A start capacitor sits on the outside of a scrubber's motor housing and needs covering against knocks and splashes. Distances out are from the motor axis; heights are from a point midway between the two fixing holes.

- Housing: a vertical cylinder, 138 mm diameter, with holes for 3.5 mm tapping screws at heights +62 and -62.
- Capacitor: 34 mm diameter, standing from -49 to +21, its axis 87.4 mm out. It rests on foam and must not slide up or down.
- Its leads leave at the top and enter the housing at +37.
- A moving cable passes outside: nothing may stand more than 109 mm out.
- Stay between heights -69 and +70.
- A failed capacitor must not set the cover alight.
- It should look like the bare metal motor.
- 1,500 a year.

The capacitor's outermost line is 104.4 mm from the axis and the cable leaves 109 mm, so there is little depth for a wall. A 2 mm moulded shell fits, with its outside at 106.5 mm.

ABS in a V0 grade answers the fire risk, and injection moulding gives the curved form in one shot. Silver paint matches it to the motor.

The cover is a half-round hump, 40 mm wide and 112 mm high. Its open side is cut to the housing's 69 mm radius, so it seats all round. There is room above the capacitor for the leads to turn in.

Two small ribs inside the crown stand just below and above the capacitor, with 0.2 and 0.7 mm to spare, and stop it from sliding. A flat ear at each end, 11 mm wide and 2.3 mm thick at the screw, takes the fixings outside the hump, where a screwdriver reaches them. The outer walls have 1 degree of draft.

The model, in CadQuery:

```python
"""Capacitor cover. Z points away from the motor's axis, Y up."""

import cadquery as cq

SHELL_R = 69
HUMP_Z, HUMP_L, HUMP_W, HUMP_X, HUMP_WALL, HUMP_SCREW = 209, 112, 40, 106.5, 2, 62
CAPACITOR_L = 70
CAPACITOR_Z = 160


def hump(inset):
    return (
        cq.Workplane("XY")
        .workplane(offset=SHELL_R - 4)
        .rect(HUMP_W - 2 * inset, HUMP_L - 2 * inset)
        .extrude(HUMP_X - inset - SHELL_R + 4, taper=1)
        .faces(">Z")
        .edges("|Y")
        .fillet(HUMP_W / 2 - 2 - inset)
        .edges()
        .filter(lambda e: e.Center().z > SHELL_R and abs(e.Center().y) > HUMP_L / 3)
        .fillet(6 - inset)
    )


ears = (
    cq.Workplane("XY")
    .workplane(offset=SHELL_R - 1)
    .slot2D(2 * HUMP_SCREW + 11, 11, 90)
    .extrude(3.3, taper=1)
)

# the capacitor stands between two ribs
ribs = (
    cq.Workplane("XY")
    .workplane(offset=HUMP_X - 1.6)
    .pushPoints([(0, CAPACITOR_Z - HUMP_Z - 1), (0, CAPACITOR_Z + CAPACITOR_L - HUMP_Z + 1.5)])
    .rect(8, 1.6)
    .extrude(-6, taper=1)
)

shell = cq.Workplane("XZ").circle(SHELL_R).extrude(100, both=True)

screws = (
    cq.Workplane("XY")
    .pushPoints([(0, HUMP_SCREW), (0, -HUMP_SCREW)])
    .circle(2)
    .extrude(100)
)

result = hump(0).union(ears).cut(hump(HUMP_WALL)).union(ribs).cut(shell).cut(screws)
```
